Between a standing spindle and the inner end of a spiral spring, this piece carries up to 16.7 N m. The spindle is 18 mm in diameter with a 6 x 6 x 40 parallel key whose top stands 11.5 mm from the axis; the spring strip is 1.2 x 52 mm, and its inner end is a short inward hook that reaches to 11.6 mm from the axis, with the first coil at about 16 mm radius. Measured forward from the face of the bearing ring that the piece rests on, the strip covers 3.5 to 55.5 mm, a lid with a 26 mm hole stands at 2 to 3 mm, and a fixed flange begins at 56 mm. It must slide on from the front after spring and lid are in place; 4,000 a year, in grease.

Turned from free-cutting steel, this is a sleeve with one keyway and one slot, both open at the ends so that it can be pushed on over the key and into the spring's hook.

The body is 30 mm in diameter, just inside the first coil. The last 3.5 mm step down to 25 mm, which passes the lid's 26 mm hole and rests on the bearing ring. The length of 55.7 mm leaves 0.3 mm to the flange in front.

The keyway is broached 6.05 mm wide, a sliding fit, and leaves 3.2 mm of wall above it in the body. In the short step, which carries no spring, a full round would leave only 0.7 mm over its middle and 0.3 mm at its corners, where the end's chamfer would break through. So thin a skin can tear or bulge under the broach. The step therefore has a flat on the keyway's side, milled 11.5 mm from the axis before broaching; the keyway reaches to 11.8 mm, so it is open there. At 9 mm radius the key pushes with 16.7/0.009 = 1,860 N, about 20 N/mm² on its side. The slot for the hook is 3 mm wide and 4 deep, a quarter turn from the keyway, so that the two do not weaken the same wall.

The part in build123d (millimetres):

```python
"""Spring bush. z points back along the axis: the bearing ring's face is at z = 52, the bush's front end at z = -3.7."""

from build123d import *

HUB_FRONT = 52
LEAD_IN = 0.8
BUSH_SEAT = 5.5
BUSH_FLANGE_T = 1.5
JOURNAL_D = 18
END_PLAY = 0.3
KEY_W = 6
KEY_Y = 21.5
KEY_ROOF = 11.8
HUB_KEYWAY = KEY_W + 0.05  # D10: the bush slides on over the key
STRIP_W = 52
STRIP_FRONT = -3.5
ARBOR_R, ARBOR_SLOT, ARBOR_SLOT_Y, ARBOR_SLOT_FLOOR = 15, 3, -2, 11
ARBOR_FLAT = 11.5  # from the axis to the step's flat, which is milled before the keyway is broached


def outline(corners):
    """A face through corners (x, y) or (x, y, radius)."""
    with BuildSketch() as face:
        Polygon(*[c[:2] for c in corners], align=None)
        for x, y, r in (c for c in corners if len(c) == 3):
            fillet(face.vertices().sort_by_distance((x, y, 0))[0], r)
    return face.sketch


def turned(profile):
    """A solid about z from corners (r, z) or (r, z, radius)."""
    with BuildPart() as solid:
        with BuildSketch(Plane.XZ):
            add(outline(profile))
        revolve()
    return solid.part


def bore(profile):
    """The room inside a bore's profile."""
    return turned([(0, profile[0][1]), *profile, (0, profile[-1][1])])


SHOULDER_D = 25


def stepped(steps, edge=0.4):
    """The profile of a shaft of steps (diameter, from, to), with both ends chamfered."""
    corners = [(d / 2, z) for d, *ends in steps for z in ends]
    (r0, z0), (r1, z1) = corners[0], corners[-1]
    return [(0, z0), (r0 - edge, z0), (r0, z0 + edge), *corners[1:-1], (r1, z1 - edge), (r1 - edge, z1), (0, z1)]


ARBOR_FRONT = BUSH_FLANGE_T + END_PLAY - BUSH_SEAT
ARBOR = [(2 * ARBOR_R, ARBOR_FRONT, STRIP_FRONT + STRIP_W), (SHOULDER_D, STRIP_FRONT + STRIP_W, HUB_FRONT)]
ARBOR_BORE = [(JOURNAL_D / 2 + LEAD_IN, HUB_FRONT), (JOURNAL_D / 2, HUB_FRONT - LEAD_IN), (JOURNAL_D / 2, ARBOR_FRONT - 1)]

with BuildPart() as bush:
    add(turned(stepped(ARBOR)))
    add(bore(ARBOR_BORE), mode=Mode.SUBTRACT)
    with Locations((0, -KEY_ROOF / 2, KEY_Y)):
        Box(HUB_KEYWAY, KEY_ROOF, 2 * STRIP_W, mode=Mode.SUBTRACT)
    with Locations((0, -ARBOR_FLAT - 5, HUB_FRONT)):  # the flat leaves the keyway open in the step
        Box(2 * ARBOR_R, 10, 2 * (HUB_FRONT - STRIP_FRONT - STRIP_W), mode=Mode.SUBTRACT)
    with Locations((ARBOR_SLOT_FLOOR + 5, ARBOR_SLOT_Y, KEY_Y)):
        Box(10, ARBOR_SLOT, 2 * STRIP_W, mode=Mode.SUBTRACT)

result = bush.part
```
